The robot's tail has an opening for service, and its cover also carries the main switch and the stop button. In mm, x is measured from the middle, y to the rear from the robot's centre, z from the floor.

The opening is 100.6 × 80.6 with 6.3 corners. It lies in a plane through y 160.3, z 94 that leans 8.5° outward toward the top. The painted white wall round it is curved: at z 94 its outside is at y 159.9 in the middle, 157.4 at x ±39 and 142.3 at x ±76. The cover must continue that surface. Behind the opening are M3 threads at ±42 across and ±32 up the plane, on seats 12 deep.

Stop button: 22 barrel, head 25 across and 2.5 high with its button, nut 25 across flats. Main switch: snaps into 19.2 × 13 in a 2 mm panel, rim 21 × 15 × 2. Neither should catch on curtains. A thumb may press with 50 N. Yearly: 50.

The cover has to match a curved wall in shape and colour. It is sintered in PA12, then filled, sanded and painted like the wall. Its outline is 100 × 80 with 6 mm corners, which leaves a seam of 0.3.

The skin is 3 mm thick and follows the wall. The switches need flat seats, so each sits in a pocket with a 2 mm floor. The stop button's pocket is 2.5 deep, so its face comes within 0.5 mm of the surface. Behind it a flat boss, 31 across, gives the nut its full bearing. The main switch's pocket is 5.5 deep and puts its rim 3.5 mm below the plane. The rocker's raised end stands 3 mm above the rim, and the wall lies nearly 0.5 below the plane there, so that end lies level with the wall. In a pocket 4 deep it would be a step of about 1.5 mm, on which a curtain can catch.

Four posts, 10 across, reach back to the seats and carry the thumb's 50 N, at most about 25 N each. Their screws are sunk in 6.4 counterbores down to a 2.5 floor, so short screws do and no head stands out.

CAD program (build123d, mm):

```python
"""Hatch."""

import functools
import math
from build123d import *

FLOOR_GAP = 15
SEAT_Z = 193  # the top seat, on which a service unit stands
NECK_R = 60.5
WALL = 3
SEAM = 0.3
KEEL_Z = -25  # the wall's surface runs on below the rim
RING_ANGLES = (0, 10, 19, 27, 37, 48, 62, 76, 90)  # from the flank round to the nose or tail
FOOT = (144, 148, 151, 148, 142, 143, 148, 148, 148)  # reach of the lower rim at these angles
CREASE = (168, 172, 176, 172, 164, 162, 166, 170, 172)
CREASE_Z, TOP_RISE = 140, 0.085  # the crease lies in a plane that rises toward the tail
CREASE_BLEND = 2.5
TAIL = (0, 0, 0, 0, 0, 1, 5, 3, -3)  # the tail is fuller than the nose, and flat behind its safety edge
TOP_RINGS = [  # height at the middle, rise toward the tail, reach
    (150, TOP_RISE, (131, 135, 140, 143, 145, 146, 151, 155, 157)),
    (159, TOP_RISE, (107, 109, 113, 117, 123, 129, 135, 139, 140)),
    (169, TOP_RISE, (88, 89, 91, 94, 99, 104, 109, 112, 113)),
    (177, 0.08, (74, 74, 75, 76, 78, 80, 83, 85, 86)),
    (185, 0.05, (65, 65, 65, 65, 66, 66, 67, 68, 68))]
HATCH_AT, HATCH_LEAN, HATCH, HATCH_CORNER_R = (0, 160.3, 94), 8.5, (100, 80), 6  # carries the stop button and the main switch
HATCH_HOLES = (84, 64)
HATCH_DEPTH = 12
HATCH_FLOOR = 2.5
STOP_AT = 10
STOP_SINK = 2.5
STOP_BARREL = (22, 16)
STOP_HEAD = (25, 2.2)
ROCKER_AT = -18
ROCKER_SINK = 5.5  # the rocker's raised end lies level with the wall
ROCKER_CUT = (19.2, 13)
ROCKER_RIM = (21, 15, 2)
SHEET = 2
CLEAR = {2.2: 2.5, 2.9: 3.2, 3: 3.4, 4: 4.5}
UP, DOWN = (Align.CENTER, Align.CENTER, Align.MIN), (Align.CENTER, Align.CENTER, Align.MAX)
CUT, KEEP = Mode.SUBTRACT, Mode.INTERSECT


def facing(at, turn, tilt):
    """A plane at a point: its normal leans by tilt from upright toward the direction turn, and its x is level."""
    return Plane(Pos(*at) * Rot(0, 0, turn + 90) * Rot(tilt, 0, 0))


def grid(a, b):
    return [(x * a / 2, y * b / 2) for x in (1, -1) for y in (-1, 1)]


def polar(r, angle):
    return r * math.cos(math.radians(angle)), r * math.sin(math.radians(angle))


HATCH_PLANE = facing(HATCH_AT, 90, 90 + HATCH_LEAN)
STOP_PLACE = HATCH_PLANE.location * Pos(0, STOP_AT, -STOP_SINK)
ROCKER_PLACE = HATCH_PLANE.location * Pos(0, ROCKER_AT, -ROCKER_SINK)
HATCH_SEATS = [HATCH_PLANE.location * Pos(x, y, -HATCH_DEPTH) for x, y in grid(*HATCH_HOLES)]
HALF_ROUND = [*RING_ANGLES, *(180 - a for a in RING_ANGLES[-2::-1])]
ALL_ROUND = HALF_ROUND + [180 + a for a in HALF_ROUND[1:-1]]


def contour(level, rise, reach, tail=0):
    """Points all round the body, in a plane that rises toward the tail."""
    rear = [r + tail * more for r, more in zip(reach, TAIL)]
    flat = [polar(r, a) for a, r in zip(ALL_ROUND, [*rear, *rear[-2::-1], *reach[1:], *reach[-2:0:-1]])]
    return [Vector(x, y, level + rise * y) for x, y in flat]


def inward(points, below, above):
    return [(above[k] - below[k]).cross(points[(k + 1) % len(points)] - points[k - 1]).normalized() for k in range(len(points))]


def quarters(points):
    """A smooth closed curve through the points, as four edges that meet at the nose, the tail and the flanks."""
    curve = Edge.make_spline(points, periodic=True, parameters=[*ALL_ROUND, 360])
    ends = [0, *(points[ALL_ROUND.index(a)] for a in (90, 180, 270)), 1]
    return Wire([curve.trim(a, b) for a, b in zip(ends, ends[1:])])


@functools.cache
def hull(depth=0):
    """The leaning wall, the rounded crease and the domed top as one solid, depth under the outer surface."""
    crease = contour(CREASE_Z, TOP_RISE, CREASE, 1)
    foot = contour(FLOOR_GAP, 0, FOOT)
    top = [contour(*row, tail=0.5 ** k) for k, row in enumerate(TOP_RINGS)] + [contour(SEAT_Z - SEAM, 0, [NECK_R] * len(TAIL))]
    if depth:
        side, roof, stack = inward(crease, foot, crease), inward(crease, crease, top[0]), [crease, *top]
        top = [[p + n * depth for p, n in zip(ring, inward(ring, below, above))] for below, ring, above in zip(stack, stack[1:], stack[2:])]
        top.append(contour(SEAT_Z + depth / 4, 0, [NECK_R - 1.3 * depth] * len(TAIL)))
        foot = [p + n * depth for p, n in zip(foot, inward(foot, foot, crease))]
        crease = [p + (a + b) * (depth / (1 + a.dot(b))) for p, a, b in zip(crease, side, roof)]
    keel = [p + (p - q) * ((p.Z - KEEL_Z + depth) / (q.Z - p.Z)) for p, q in zip(foot, crease)]
    blend = max(CREASE_BLEND - 0.6 * depth, 1.3)
    low, high = ([p + (q - p).normalized() * blend for p, q in zip(crease, ring)] for ring in (foot, top[0]))
    middle = [(a + b) * 0.28 + p * 0.44 for a, p, b in zip(low, crease, high)]
    bands = [[quarters(ring) for ring in band] for band in ((keel, low), (low, middle, high), (high, *top))]
    return Solid(Shell([Face(bands[0][0]), *(face for band in bands for face in Shell.make_loft(band).faces()), Face(bands[-1][-1])])).fix()


with BuildPart() as hatch:
    with BuildSketch(HATCH_PLANE.offset(-HATCH_DEPTH)):
        RectangleRounded(*HATCH, HATCH_CORNER_R)
    extrude(amount=2 * HATCH_DEPTH)
    add(hull(WALL), mode=CUT)
    with Locations(*HATCH_SEATS):
        Cylinder(5, HATCH_DEPTH, align=UP)
    with Locations(STOP_PLACE * Pos(0, 0, -SHEET)):
        Cylinder(STOP_HEAD[0] / 2 + WALL, HATCH_DEPTH, align=UP)
    with Locations(ROCKER_PLACE * Pos(0, 0, -SHEET)):
        Box(ROCKER_RIM[0] + 2 * WALL, ROCKER_RIM[1] + 2 * WALL, HATCH_DEPTH, align=UP)
    add(hull(), mode=KEEP)
    with Locations(*[seat * Pos(0, 0, HATCH_DEPTH) for seat in HATCH_SEATS]):
        CounterBoreHole(CLEAR[3] / 2, 3.2, HATCH_DEPTH - HATCH_FLOOR, HATCH_DEPTH)
    with Locations(STOP_PLACE):
        Cylinder(STOP_HEAD[0] / 2 + 0.5, HATCH_DEPTH, align=UP, mode=CUT)
        Hole(STOP_BARREL[0] / 2 + 0.15, SHEET)
    with Locations(ROCKER_PLACE):
        Box(ROCKER_RIM[0] + 2, ROCKER_RIM[1] + 2, HATCH_DEPTH, align=UP, mode=CUT)
        Box(ROCKER_CUT[0] + 0.2, ROCKER_CUT[1], SHEET, align=DOWN, mode=CUT)

result = hatch.part
```
